Please design the outer button that clamps a clear plastic cover to the hinge block beneath it. The cover is formed PETG, 2.1 mm thick and up to 0.2 mm more, with an outside radius of 200 mm and a 3.4 mm hole. Under it, sunk 0.15 mm, is a threaded insert, M3 and 4 mm long. The screw is a countersunk M3 x 12, head 6.72 mm across, tightened to about 300 N, and must not stand proud. The cover is opened by hand many times a day, and hands and sleeves brush over the button. There is free space for 25 mm across and 8 mm high. Each machine has four, so 2,400 a year.

PETG can creep under a small screw head, and a countersink cut straight into it would wedge it apart. The button spreads the 300 N instead: at 18 mm across it has about 245 mm² of face, which would mean 1.2 MPa if all of it bore. On the curved cover only a strip does.

A flat face on a 200 mm radius leaves 9² / 400 = 0.2 mm at the rim, and 300 N doesn't close that. With PETG at about 2,100 MPa on a firm block, the button beds on a strip about 3.6 mm wide. Less the hole, that is 3.6 × 18 − 9 = 56 mm², so the average pressure is about 5.4 MPa. At the strip's middle the cover is squeezed by 1.8² / 400 = 0.008 mm of its 2.1 mm, which takes about 8 MPa. PETG yields at about 50 MPa, and a bare 5.5 mm screw head would press with at least 300 / 14.7 = 20 MPa, so I don't shape the underside. The strip will still creep a little, which widens it but costs the screw some of its tension.

The height is 5 mm. Then 12 − 5 − 2.3 − 0.15 leaves 4.5 mm of screw, which fills the 4 mm insert. The hole is 3.4 mm, countersunk at 90° to 6.8 mm, so the head sits flush. A 0.8 mm chamfer round the top keeps it from catching sleeves.

It is a simple round piece: turned from 6061 bar, countersunk, parted off and tumbled.

CAD program (CadQuery, mm):

```python
"""Cover boss."""

import cadquery as cq

CLEAR = {2: 2.4, 2.5: 2.9, 3: 3.4, 4: 4.5, 5: 5.5}  # clearance holes
SINK_M3 = 6.8
COVER_BOSS = (18, 5, 0.8)  # across, high, chamfer


def make_cover_boss():
    across, high, edge = COVER_BOSS
    return (
        cq.Workplane("XY")
        .circle(across / 2)
        .extrude(high)
        .faces(">Z")
        .edges()
        .chamfer(edge)
        .faces(">Z")
        .workplane(origin=(0, 0, high))
        .cskHole(CLEAR[3], SINK_M3, 90)
    )


result = make_cover_boss()
```
